- Keeps a strut's ball in its seat. The strut can pull with 13 N, so the spring should press with about 18 N.
- Datum: the joint's axis and the face of the plate below.
- From below, a bronze ring pushes the spring up. The ring's flat top runs from Ø4.1 to Ø6 mm. Each ring is lapped so that it lifts its spring by 0.17 mm.
- From above, two ridges in the housing hold the spring down. They lie 4.8 to 5.2 mm either side of the axis, are 8 mm long, and their undersides are 1.2 mm above the plate.
- Between the ridges is a pocket 9 mm along them and 9.6 mm across, with 1.4 mm corners. Beyond them, 8 mm wide windows open to the housing's outside, 5.8 mm from the axis.
- A roof stops the spring after 0.08 mm more lift.
- A Ø3 mm stud must pass through the middle.
- 4 K to 313 K, baked at 353 K, vacuum, non-magnetic; 720 a year.

About 18 N from a bow of 0.17 mm, in a space 1.2 mm high, suits a flat leaf better than a coil.

The leaf is 0.4 mm thick. Tabs 7.4 mm wide reach under the two ridges. Two side arms, about 0.8 mm wide at their narrowest, run between the tabs. Each arm has a lobe that reaches in to 2.5 mm from the axis and overlaps the Ø6 ring by 0.5 mm, so the ring pushes at the middle of both arms. The 5 mm between the lobes lets the stud through.

Force goes with the cube of thickness: at 0.3 mm the same bow would give 18 × (0.3/0.4)³ = 7.6 N, and a 13 N pull would unseat the ball.

Mill-hardened beryllium copper is non-magnetic and yields at 950 MPa; the stress at the roof stop is an estimated 735 MPa. The leaves are laser-cut from strip, since 720 a year would not repay a die, then tumbled and silver plated.

CAD program (OpenSCAD, mm):

```openscad
// Joint spring. z = 0 is its underside, 0.8 mm above the plate where the ridges hold it; x runs along the ridges.

$fn = 192;

JOINT_W = 11.6;
JOINT_SIDE_R = 9.5;
JOINT_END_R = 4.5;
WINDOW_W = 8;
CAGE = [9, 9.6];
CAGE_CORNER = 1.4;
LEAF_T = 0.4;
LEAF_PLAY = 0.3;
LEAF_EYE = [7, 8.5];
EYE_CORNER = 1.2;
LEAF_LOBE_X = 2.5;
LEAF_LOBE_R = 3.5;

// Outline of a joint housing: four tangent arcs.
module oval() {
    offset(r = JOINT_END_R)
        intersection() {
            translate([0, JOINT_SIDE_R - JOINT_W / 2])
                circle(JOINT_SIDE_R - JOINT_END_R);
            translate([0, JOINT_W / 2 - JOINT_SIDE_R])
                circle(JOINT_SIDE_R - JOINT_END_R);
        }
}

module rounded_rectangle(size, r) {
    offset(r = r)
        square([size[0] - 2 * r, size[1] - 2 * r], center = true);
}

module eye() {
    offset(r = EYE_CORNER)
        offset(delta = -EYE_CORNER)
            difference() {
                square(LEAF_EYE, center = true);
                for (side = [-1, 1])
                    translate([side * (LEAF_LOBE_X + LEAF_LOBE_R), 0])
                        circle(LEAF_LOBE_R);
            }
}

// Bowed by 0.17 mm over the bronze ring it presses with 18 N, more than the strut can pull; drawn flat
module leaf() {
    linear_extrude(height = LEAF_T)
        difference() {
            union() {
                intersection() {
                    square([WINDOW_W - 2 * LEAF_PLAY, 2 * JOINT_W], center = true);
                    oval();
                }
                rounded_rectangle([CAGE[0] - LEAF_PLAY, CAGE[1] - LEAF_PLAY], CAGE_CORNER);
            }
            eye();
        }
}

leaf();
```
